We need the bed that carries one table axis of a glue robot; 600 a year. Datum: the rail's middle, on its seat. X runs toward the motor, Y across.

- Rail: size 15, 480 long, M4 screws at 60 pitch.
- Below: three cross members with M5 threads at X -245, -65 and 135, Y ±57, and 5 mm dowel holes at X -236 and 144, Y -57.
- NEMA 23 motor underneath at X 226, Y -29; belt idler at X -221, Y -29.
- End plates at X -289 and 255, held by M4 screws at Y ±47.5, 23 above the seat.
- The deck's top is 24 above the cross members, with a 105 wide slot round the bed. A foam strip 4 thick, glued along each side of the bed, seals the gap.
- The table's saddle passes 28 above the seat.
- Also on the bed: a steady for the motor's shaft, M4 at X 248, Y -29 ±5.5; the idler's slider, M4 at X -248, Y -29 ±5.5, and its jack block, M4 at X -261, Y -29 ±6.5; the home sensor, M3 at X -162 ±9.5, Y 29, with a 10 mm hole for its lead at X -212, Y 26.

The table weighs 14 kg loaded. The belt pulls 140 N between idler and motor, and end stops at X ±195.5, Y -29 take 800 N. Paste spilt on the deck must stay out.

Everything here runs the length of the axis, so the section does most of the work: a 6063 extrusion, 544 long, machined where parts seat.

The base is 128 wide, which puts flanges outside the deck slot for the M5 screws at ±57. It is 8 thick, so the stop blocks' M5 threads get 8 mm of length. The motor's pilot recess is 2 deep and leaves 6.

Two 4 mm walls rise to 27 above the seat. That is 11 above the deck, to keep spilt paste out, and 1 below the passing saddle. Their outer faces stand 3 from the slot's edges, which squeezes the foam strips by a quarter. Their tops thicken to 8 x 8 for the end plates' M4 threads.

A 2 mm shoulder beside the rail is milled together with the seat, so the rail is straight once pushed against it. A reamed 5.02 hole and a slot over the dowels set the bed's direction before the screws are tightened. Two round holes would have only about 0.01 of play, but the dowels stand 380 apart in separate cross members, which can't be set that closely, so the bed wouldn't go over both. The one at X 144 is therefore a slot along X, 5.02 wide and 6 long. It gives 0.49 either way, about twice what the M5 screws have in their 5.5 holes.

The model, in build123d:

```python
"""Y bed. The origin lies on the belt's line, level with the rail's seat, so the rail's middle is at Y 29 here.

Where a table has entries for X, Y and Z, those for Y are this bed's; the others belong to the robot's other axes.
"""

import math
from build123d import *

UP = (0, 0, 1)
DOWN = (0, 0, -1)
SIDES = (-1, 1)
PITCH = {3: 0.5, 4: 0.7, 5: 0.8, 6: 1, 8: 1.25}
CLEAR = {3: 3.4, 4: 4.5, 5: 5.5, 6: 6.6, 8: 9}
SEAT, SLIP = ({d: round(d + play, 2) for d in (4, 5, 6, 8)} for play in (-0.02, 0.02))  # reamed for ISO 2338 m6 pins: tight, and to slide on
DECK_Z = 140
CROSS_Y = (50, 230, 430)
GROMMET_D = 10
BED_T = 8
RAIL_V = 29
RAIL_W = 15
RAIL_PITCH = 60
SHOULDER_W = 3.5
SHOULDER_H = 2
MOTOR_HOLES = 47.14
MOTOR_PILOT = 38.1
STEADY_SCREWS = [(22, -5.5), (22, 5.5)]
ANCHOR_L = 37
BUFFER_L = 15
STOP_L = 18
STOP_SCREWS = [(-4.5, 0), (4.5, 0)]
SLIDER_SCREWS = [(-27, -5.5), (-27, 5.5)]
JACK_U = -40
JACK_SCREWS = (-6.5, 6.5)
SENSOR_V = 58
SENSOR_LEAD = 50
SENSOR_PLUG = (-29, -3, 5)
SENSOR_SCREWS = (-9.5, 9.5)
TRAVEL = {"X": 506, "Y": 306, "Z": 106}  # buffer to buffer, 3 past each end of the working stroke
RAIL_L = {"X": 684, "Y": 480, "Z": 280}
RAIL_ROWS = {"X": (-RAIL_V, RAIL_V), "Y": (RAIL_V,), "Z": (RAIL_V,)}
MOTOR_U = {"X": 312, "Y": 226, "Z": 137}
IDLER_U = {"X": -294, "Y": -221, "Z": -94}
SENSOR_U = {"X": -310, "Y": -162, "Z": 62}
STOP_ENDS = {"X": (), "Y": SIDES, "Z": (1,)}  # ends with a stop block
STOP_U = {axis: (travel + ANCHOR_L + STOP_L) / 2 + BUFFER_L for axis, travel in TRAVEL.items()}
Y_MID = 295
Y_SEAT_Z = 124
Y_UNIT_L = 556
Y_END_T = 6
Y_BED_W, Y_BED_SCREW, Y_BED_DOWEL = 128, 57, 9
Y_BED_SLOT_L = 6
Y_BED_PORT = (47.5, 7)


def on(way, points, x_dir=None):
    return [Plane(point, x_dir=x_dir, z_dir=way).location for point in points]


def level(points, z, about=(0, 0)):
    return [(about[0] + x, about[1] + y, z) for x, y in points]


def square(pitch, u=0, v=0):
    return [(u + a * pitch / 2, v + b * pitch / 2) for a in SIDES for b in SIDES]


def holes(way, points, d, depth):
    with Locations(*on(way, points)):
        Cylinder(d / 2, depth, align=(Align.CENTER, Align.CENTER, Align.MAX), mode=Mode.SUBTRACT)


def blind_threads(way, points, m, depth):
    holes(way, points, m, depth)
    holes(way, points, m - PITCH[m], depth + 3 * PITCH[m])


def outline(plane, points):
    """A closed outline; a third number rounds that corner."""
    turn = sum(a[0] * b[1] - a[1] * b[0] for a, b in zip(points, [*points[1:], points[0]]))
    with BuildSketch(plane) as sketch:
        Polygon(*[p[:2] for p in (points if turn > 0 else points[::-1])], align=None)
        for x, y, radius in (p for p in points if len(p) == 3):
            fillet(sketch.vertices().sort_by_distance((x, y, 0))[0], radius)
    return sketch.sketch


def mirrored(half):
    return [*half, *[(-p[0], *p[1:]) for p in reversed(half)]]


def slots(plane, centres, length, width, angle=0):
    with BuildSketch(plane) as sketch:
        with Locations(*centres):
            SlotOverall(length, width, rotation=angle)
    return sketch.sketch


def rail_screws(axis):
    count = (RAIL_L[axis] - 20) // RAIL_PITCH + 1
    return [(k - (count - 1) / 2) * RAIL_PITCH for k in range(count)]


def sensor_seat(axis):
    """The sensor's plug points away from the travel."""
    return Pos(SENSOR_U[axis], SENSOR_V) * Rot(Z=180 * (SENSOR_U[axis] > 0))


def lead_hole(axis):
    return tuple((sensor_seat(axis) * Pos(-SENSOR_LEAD, SENSOR_PLUG[1])).position)


def rail_shoulder(v):
    """In a bed's section, on the rail's outer side."""
    edge = v + math.copysign(RAIL_W / 2, v)
    back = edge + math.copysign(SHOULDER_W, v)
    return outline(Plane.XY, [(edge, 0), (back, 0), (back, SHOULDER_H), (edge, SHOULDER_H)])


def drive_seats(axis):
    """The holes of a bed for rails, NEMA 23 motor, shaft steady, stop blocks, tensioner, and home sensor with its lead."""
    idler, motor = (IDLER_U[axis], 0), [(MOTOR_U[axis], 0, -BED_T)]
    holes(UP, [(u, v, 0) for v in RAIL_ROWS[axis] for u in rail_screws(axis)], 4, BED_T)
    for s in STOP_ENDS[axis]:
        holes(UP, level(STOP_SCREWS, 0, (s * STOP_U[axis], 0)), 5, BED_T)
    holes(UP, level(SLIDER_SCREWS + [(JACK_U, v) for v in JACK_SCREWS], 0, idler), 4, BED_T)
    holes(UP, level(square(MOTOR_HOLES) + STEADY_SCREWS, 0, (MOTOR_U[axis], 0)), 4, BED_T)
    holes(DOWN, motor, 26, BED_T)
    holes(DOWN, motor, MOTOR_PILOT + 0.1, 2)
    if axis != "X":
        holes(UP, [(SENSOR_U[axis] + u, SENSOR_V, 0) for u in SENSOR_SCREWS], 3, BED_T)
        holes(UP, [lead_hole(axis)], GROMMET_D, BED_T)


def y_bed_section():
    """A trough that lies on the cross members; its walls rise through the deck."""
    x, w = Y_BED_PORT[0], DECK_Z + Y_BED_PORT[1] - Y_SEAT_Z
    half = [(Y_BED_W / 2, -BED_T), (Y_BED_W / 2, 0, 1), (x + 2, 0), (x + 2, w - 6), (x + 4, w - 4), (x + 4, w + 4, 1), (x - 4, w + 4, 1), (x - 4, w - 4), (x - 2, w - 6), (x - 2, 0, 1)]
    trough, shoulder = outline(Plane.XY, [(RAIL_V + p[0], *p[1:]) for p in mirrored(half)]), rail_shoulder(RAIL_V)
    with BuildSketch(Plane.YZ) as section:
        add([trough, shoulder])
    return section.sketch


Y_BED_DOWELS = [(y + Y_BED_DOWEL - Y_MID, RAIL_V - Y_BED_SCREW) for y in CROSS_Y[::2]]

ends = {-1: Y_END_T - Y_MID, 1: Y_UNIT_L - Y_END_T - Y_MID}
with BuildPart() as bed:
    extrude(Pos(X=ends[-1]) * y_bed_section(), ends[1] - ends[-1])
    drive_seats("Y")
    holes(UP, [(y - Y_MID, RAIL_V + s * Y_BED_SCREW, 0) for y in CROSS_Y for s in SIDES], CLEAR[5], BED_T)
    holes(UP, level(Y_BED_DOWELS[:1], 0), SLIP[5], BED_T)
    extrude(slots(Plane.XY, Y_BED_DOWELS[1:], Y_BED_SLOT_L, SLIP[5]), -BED_T, mode=Mode.SUBTRACT)  # takes up the error in the cross members' distance
    for end, u in ends.items():
        blind_threads((end, 0, 0), [(u, RAIL_V + s * Y_BED_PORT[0], DECK_Z + Y_BED_PORT[1] - Y_SEAT_Z) for s in SIDES], 4, 12)

result = bed.part
```
